A toy robot's head is a ball that opens like a mouth: the jaw is fixed, and this upper half lies on it by its own weight until a tumble throws it open. From the ball's centre, on the jaw's rim plane, the jaw is a half ball of 18.8 mm radius. Its hinge lies 25.5 mm behind and 1.4 mm above. There a boss 3.8 mm across reaches 1.25 mm to each side of the middle, and from it 2.4 mm pegs run on to 1.95 mm. Ear discs on the jaw rise past the rim, their inner faces 20.2 mm from the middle. Between ball and disc a ledge on each side stands 0.75 mm above the rim plane, and the helmet comes to rest on the two, 2° ajar. Behind the mouth a lip of 17.1 mm outer radius rises 3.8 mm inside the helmet. The part must go on by hand, swing right back, and survive falls on its crown from a child's height. The maker needs 100,000 a year.

To match the jaw, the helmet is a half ball of 18.8 mm radius, which passes the ear discs with 1.4 mm to spare. ABS, 1.3 mm thick, takes the knocks and keeps it light.

The hinge is part of the same moulding. Two arms, 1.2 mm thick, reach back from the shell and straddle the boss with 0.15 mm on each side. Each has a 2.6 mm eye for its peg. The pegs enter only 0.55 mm deep beyond the arms' inner faces, little enough for the arms to spring apart, pass over them and close again. Square lower edges would land on those 0.55 mm and stop there, so each arm has a ramp inside its lower edge, 0.6 mm deep and 1.2 mm high. It starts just outside the peg's end and spreads the arm as the helmet is pressed down by hand. There is no separate pin to lose. With 0.2 mm of play in the eyes the helmet drops shut by itself from up to about 70° open. Thrown further back, it has its weight behind the hinge and stays open on the upright robot, until a tumble or a hand brings it over.

A thin fin stands on the crown, 6.7 mm above the ball, tapered to leave the mould upward. Only the eyes lie across the mould's opening, and one side core forms both.

The model, in build123d:

```python
"""Helmet."""

import math
from build123d import *

DRAFT = 0.6
WALL = 1.3
PLAY = 0.2
HEAD_R = 18.8
HEAD_PIN_AT = (-25.5, 1.4)
HEAD_PIN_D = 2.4
FIN = [(13.5, 11), (7.6, 25.5), (-9, 19.8), (-17.8, 5)]
HEAD_HOOK = [(-15.5, 8), (-15.5, 10.5), (-23.5, 7.5, 1), (-24.7, 1.4), (-26.1, 1.4), (-26.1, 4, 0.5), (-28.8, 3.8, 1.6), (-29.2, -2.9, 2.8), (-19.6, -2.9, 2.5), (-19.6, 0), (-18.2, 0)]
HEAD_HOOK_X = (1.4, 2.6)
HEAD_HOOK_RAMP = (0.6, 1.2)  # (depth, height) inside each arm's lower edge; the jaw's pegs reach 0.55 past the arms' inner faces


def winding(corners):
    """1 if the corners run counter-clockwise, else -1."""
    return 1 if sum(a[0] * b[1] - a[1] * b[0] for a, b in zip(corners, corners[1:] + corners[:1])) > 0 else -1


def outline(corners):
    """A flat face through corners (x, y), or (x, y, radius) where they are rounded."""
    corners, ends = corners[::winding(corners)], []
    for before, (x, y, *radius), after in zip(corners[-1:] + corners[:-1], corners, corners[1:] + corners[:1]):
        at = Vector(x, y)
        back, on = ((Vector(*p[:2]) - at).normalized() for p in (before, after))
        half = math.acos(max(-1, back.dot(on))) / 2
        r = radius[0] if radius else 0
        ends.append((at + back * (r / math.tan(half)), at + (back + on).normalized() * (r / math.sin(half) - r) if r else None, at + on * (r / math.tan(half))))
    edges = []
    for (start, crest, end), following in zip(ends, ends[1:] + ends[:1]):
        edges += [Edge.make_three_point_arc(start, crest, end)] if crest else []
        edges += [Edge.make_line(end, following[0])] if (end - following[0]).length > 1e-6 else []
    return upward(Face(Wire(edges)))


def upward(face):
    return face if face.normal_at().Z > 0 else -face


def rectangle(xs, ys, radius=0):
    return outline([(xs[0], ys[0], radius), (xs[1], ys[0], radius), (xs[1], ys[1], radius), (xs[0], ys[1], radius)])


def prism(face, z0, z1, draft=0, on=Plane.XY):
    """The face extruded from z0 to z1, narrowing by the draft."""
    way = Vector(0, 0, abs(z1 - z0))
    solid = Solid.extrude_taper(face, way, draft) if draft else Solid.extrude(face, way)
    return on * Pos(0, 0, z0) * (solid if z1 > z0 else solid.mirror(Plane.XY))


def rod(at, d, z0, z1, draft=0, on=Plane.XY):
    """A round bar from z0 to z1, narrowing by the draft."""
    base, length = Plane((*at, z0), x_dir=(0.6, 0.8, 0), z_dir=(0, 0, z1 - z0)), abs(z1 - z0)
    return on * (Solid.make_cone(d / 2, d / 2 - length * math.tan(math.radians(draft)), length, base) if draft else Solid.make_cylinder(d / 2, length, base))


def cut(*tools):
    for tool in tools:
        add(tool, mode=Mode.SUBTRACT)


ACROSS = Plane.YZ  # in an upright view: sketches (forward, height), extruded to the right


def half_ball(radius, way):
    return Rot(0, 0, 30) * Solid.make_sphere(radius, angle1=min(0, 90 * way), angle2=max(0, 90 * way))


def fin_face():
    foot, tip, crest, tail = FIN
    return upward(Face(Wire([Edge.make_line(foot, tip), Edge.make_three_point_arc(tip, crest, tail), Edge.make_line(tail, (0, 5)), Edge.make_line((0, 5), foot)])))


def helmet_eye(reach=5):
    return rod(HEAD_PIN_AT, HEAD_PIN_D + PLAY, -HEAD_HOOK_X[1] - 0.5, reach, on=ACROSS)


def hook_ramps():
    """The gap between the arms widens downward, so the jaw's pegs spread them."""
    (depth, height), inner, low = HEAD_HOOK_RAMP, HEAD_HOOK_X[0], min(corner[1] for corner in HEAD_HOOK)
    wide = inner + 2 * depth
    return prism(outline([(-wide, low - height), (wide, low - height), (inner, low + height), (-inner, low + height)]), 10, 32, on=Plane.XZ)


with BuildPart() as helmet:
    add(half_ball(HEAD_R, 1))
    add(prism(fin_face(), -2, 2, on=ACROSS) & prism(rectangle((-0.9, 0.9), (-25, 25)), 0, 30, DRAFT))
    for side in (-1, 1):
        xs = sorted(side * x for x in HEAD_HOOK_X)
        add(prism(outline(HEAD_HOOK), -4, 4, on=ACROSS) & (prism(rectangle(xs, (-32, -10)), 0, 14, DRAFT) + prism(rectangle(xs, (-32, -10)), 0, -4, DRAFT)))
    cut(half_ball(HEAD_R - WALL, 1), helmet_eye(), hook_ramps())

result = helmet.part
```
